Wanted: the large wheel of the last compound gear in a servo's spur train. It takes torque from a small pinion and hands it to the larger pinion on which it is mounted.

Datum is the shoulder on the carrying pinion. From there a ground step, 13.2 mm across, runs 1.4 mm. Next comes a 15-tooth spline (module 0.8, shift +0.25) turned down to 12.6 mm, up to 3.3 mm, where a thrust washer rubs on the pinion's end and must not touch the wheel. Another wheel passes 0.4 mm behind the datum.

The driving pinion has 11 teeth, module 0.6, shift +0.4, 20° pressure angle, at 14.7 mm centre distance. Its teeth span -0.4 to 3.3 mm. The ratio must be close to 3.45.

Torque is 4.2 N m at stall, both ways, and speed 128 rpm. The teeth are greased. 1,500 a year.

A ratio of 3.45 from 11 teeth gives 38. At 14.7 mm the two profile shifts must cancel, so this wheel has -0.4 and measures 23.5 mm over its teeth.

The tooth load is 4.2 N m / 11.4 mm = 368 N. I make the wheel 3.2 mm thick, which stays 0.1 mm below the thrust washer's face. It is turned, broached and hobbed in 16MnCr5, then case-hardened against wear.

Hardening distorts the broached opening, and its teeth cannot be ground. So the opening has two zones. A plain bore of 13.16 mm, ground after hardening, presses onto the pinion's step by 0.04 mm and centres the wheel. Beyond it, 15 internal teeth take the torque. They have 0.05 mm of play between the flanks and 0.1 mm over the spline's outside diameter, and retaining compound fills the play.

The splined zone is 1.65 mm long. At a mean radius of 5.95 mm it carries 706 N on 15 flanks 0.7 mm high, or about 41 MPa.

CAD program (build123d, mm):

```python
"""Fourth wheel."""

import math
from collections import namedtuple
from build123d import *

LEAD_IN = 0.3
Gear = namedtuple("Gear", "module teeth shift backlash", defaults=[0.02])
PINIONS = [Gear(0.3, 13, 0.4), Gear(0.4, 12, 0.4), Gear(0.4, 11, 0.4), Gear(0.6, 11, 0.4, 0.015), Gear(0.8, 15, 0.25, 0.015)]  # motor, gears 1 to 4
WHEELS = [None, Gear(0.3, 47, -0.4), Gear(0.4, 35, -0.4), Gear(0.4, 36, -0.4), Gear(0.6, 38, -0.4, 0.015), Gear(0.8, 32, 0, 0.01)]  # gears 1 to 4, output
PRESSURE_ANGLE, ROOT_ROUND = 20, 0.3
WHEEL_T = [None, 1.1, 1.6, 2.3, 3.2, 5.3]
STUB_D = [None, 5, 4.7, 6.9, 12.6]  # each pinion's teeth, turned down, are the spline that drives its wheel
SPIGOTS, SPLINE_PLAY = {2: (5, 0.7), 3: (7.5, 1), 4: (13.2, 1.4)}, 0.1  # diameter, length: a hardened wheel is pressed on this ground step, the soft one on the spline
STUB_PRESS = [None, 0.025, 0.025, 0.03, 0.04]
STUB_BREAK, STUB_ROOT = 0.15, 0.5  # the wheel's ribs stay STUB_ROOT modules off the pinion's root


def polar(centre, distance, angle):
    return centre[0] + distance * math.cos(math.radians(angle)), centre[1] + distance * math.sin(math.radians(angle))


def tip_d(gear):
    return gear.module * (gear.teeth + 2 + 2 * gear.shift)


def root_d(gear):
    return gear.module * (gear.teeth - 2.5 + 2 * gear.shift)


def stub_minor_d(k):
    return root_d(PINIONS[k]) + 2 * STUB_ROOT * PINIONS[k].module


def half_section(*points):
    """A profile of (radius, z) points, to revolve about Z."""
    with BuildSketch(Plane.XZ) as section:
        Polygon(*points, align=None)
    return section.sketch


def toothed(gear, outside=None, root=None, play=0):
    """Involute teeth, the first on +X; outside and root cut them down to a spline."""
    module, teeth, shift, backlash = gear
    pressure = math.radians(PRESSURE_ANGLE)
    base, top, foot = module * teeth / 2 * math.cos(pressure), (outside or tip_d(gear)) / 2, (root or root_d(gear)) / 2
    thickness = module * (math.pi / 2 + 2 * shift * math.tan(pressure)) - backlash - play
    involute = lambda angle: math.tan(angle) - angle
    half = lambda r: math.degrees(thickness / (module * teeth) + involute(pressure) - involute(math.acos(min(1, base / r))))
    start = foot if root else max(base, foot + ROOT_ROUND * module)
    radii = (start, (start + top) / 2, top)
    with BuildSketch() as outline:
        with BuildLine():
            for k in range(teeth):
                middle = 360 * k / teeth
                rising, falling = ([polar((0, 0), r, middle + way * half(r)) for r in radii] for way in (-1, 1))
                ThreePointArc(*rising)
                ThreePointArc(rising[2], polar((0, 0), top, middle), falling[2])
                ThreePointArc(*falling[::-1])
                ThreePointArc(falling[0], polar((0, 0), foot, middle + 180 / teeth), polar((0, 0), start, middle + 360 / teeth - half(start)))
        make_face()
    return outline.sketch


def seat(d, deep, mouth=LEAD_IN):
    """Cutter for a bore with a lead-in that runs down from z = 0."""
    with BuildPart() as hole:
        revolve(half_section((0, 0), (d / 2 + mouth, 0), (d / 2, -mouth), (d / 2, -deep), (0, -deep)), Axis.Z)
    return hole.part


def stub_socket(k):
    over = SPLINE_PLAY if k in SPIGOTS else -STUB_PRESS[k]
    return toothed(PINIONS[k], STUB_D[k] + over, stub_minor_d(k), -over / 2)


k = 4

with BuildPart() as blank:
    extrude(toothed(WHEELS[k]), WHEEL_T[k])
    extrude(stub_socket(k), WHEEL_T[k], mode=Mode.SUBTRACT)
    if k in SPIGOTS:
        d, length = SPIGOTS[k]
        add(seat(d - STUB_PRESS[k], length + STUB_BREAK, STUB_BREAK), rotation=(180, 0, 0), mode=Mode.SUBTRACT)

result = blank.part
```
